Mounting plate for a 15 kg robot arm, hidden under a 6 mm laminate worktop. Datum: the arm's vertical axis, x across the cart, y to the rear.

- Arm's foot, above the worktop: four M8 bolts at (±69.3, ±40), reaching 10.5 mm below the worktop. Two 6 mm dowels at (0, -80) and (80, 0) locate it.
- Below: two 40 mm wide profiles running along x, centred at y = ±85, with slots for M5 nuts. They can hang up to 12 mm below the worktop.
- Fitters must reach the arm's belt from below through a 100 mm opening centred at (0, 11). A cover closes it, with M4 screws at (±57, 11).
- Peak overturning moment: 70 N m.
- 150 a year.

The laminate cannot hold threads for the arm, so this plate does. I make it 10 mm thick in 6061, which gives the M8 bolts 10 mm of thread. If the foot tips about its 92.5 mm edge, the 70 N m peak pulls each far bolt with about 230 N, so the threads are lightly loaded.

The outline is 200 x 210 mm. That covers both profiles' slots, with four 5.5 mm holes at (±80, ±85) for screws that pass through worktop and plate into the slot nuts. Worktop, plate and profiles are clamped together.

The laser cuts the outline and the 100 mm opening, where accuracy hardly matters. All other holes are drilled in one jig, because the dowels and bolts must agree with the foot. A drill cuts too wide for a press fit, so the two dowel holes are drilled small and reamed to 5.98 mm. The dowel holes are 0.02 mm under size, so the dowels press in and stay when the arm is lifted off. At least 20 mm of metal remains between the opening and any M8 thread. Nobody sees the plate, so it is left bare.

The part in FreeCAD (millimetres):

```python
"""Arm plate."""

import math
import FreeCAD as App
import Part
from FreeCAD import Vector

SIDES = (-1, 1)


def ring(pcd, count, first=0):
    angles = [math.radians(first + 360 * k / count) for k in range(count)]
    return [(pcd / 2 * math.cos(a), pcd / 2 * math.sin(a)) for a in angles]


def corners(x, y):
    return [(a * x, b * y) for a in SIDES for b in SIDES]


def row(pitch, count):
    return [pitch * (k - (count - 1) / 2) for k in range(count)]


def shifted(points, du, dv):
    return [(u + du, v + dv) for u, v in points]


CLEAR = {3: 3.4, 4: 4.5, 5: 5.5, 6: 6.6, 8: 9}
LEAD = 0.5  # lead-in of the dowel holes
DOWEL_PRESS = 0.02
ARM_PLATE = (200, 210, 10)  # under the worktop
ARM_PLATE_SCREWS = corners(80, 85)
SERVICE_AT = (0, 11)
SERVICE_D = 100
SERVICE_SCREWS = shifted([(x, 0) for x in row(114, 2)], *SERVICE_AT)
FOOT_BOLTS = [p for p in ring(160, 6, 30) if abs(p[0]) > 1]
FOOT_DOWELS, DOWEL_D = [(0, -80), (80, 0)], 6


def holes(shape, top, points, d, depth, lead=0):
    """Flat-ended holes that go down from a face, with a 45 degree lead-in."""
    for x, y in points:
        shape = shape.cut(Part.makeCylinder(d / 2, depth, Vector(x, y, top - depth)))
        if lead:
            shape = shape.cut(Part.makeCone(d / 2, d / 2 + lead, lead, Vector(x, y, top - lead)))
    return shape


length, width, t = ARM_PLATE
plate = Part.makeBox(length, width, t, Vector(-length / 2, -width / 2, 0))
plate = plate.makeFillet(8, [e for e in plate.Edges if e.BoundBox.ZLength > t / 2])
plate = holes(plate, t, ARM_PLATE_SCREWS, CLEAR[5], t)
plate = holes(plate, t, FOOT_BOLTS, 8, t)
plate = holes(plate, t, FOOT_DOWELS, DOWEL_D - DOWEL_PRESS, t, lead=LEAD)
plate = holes(plate, t, [SERVICE_AT], SERVICE_D, t)
plate = holes(plate, t, SERVICE_SCREWS, 4, t)

result = plate
Part.show(result)
```
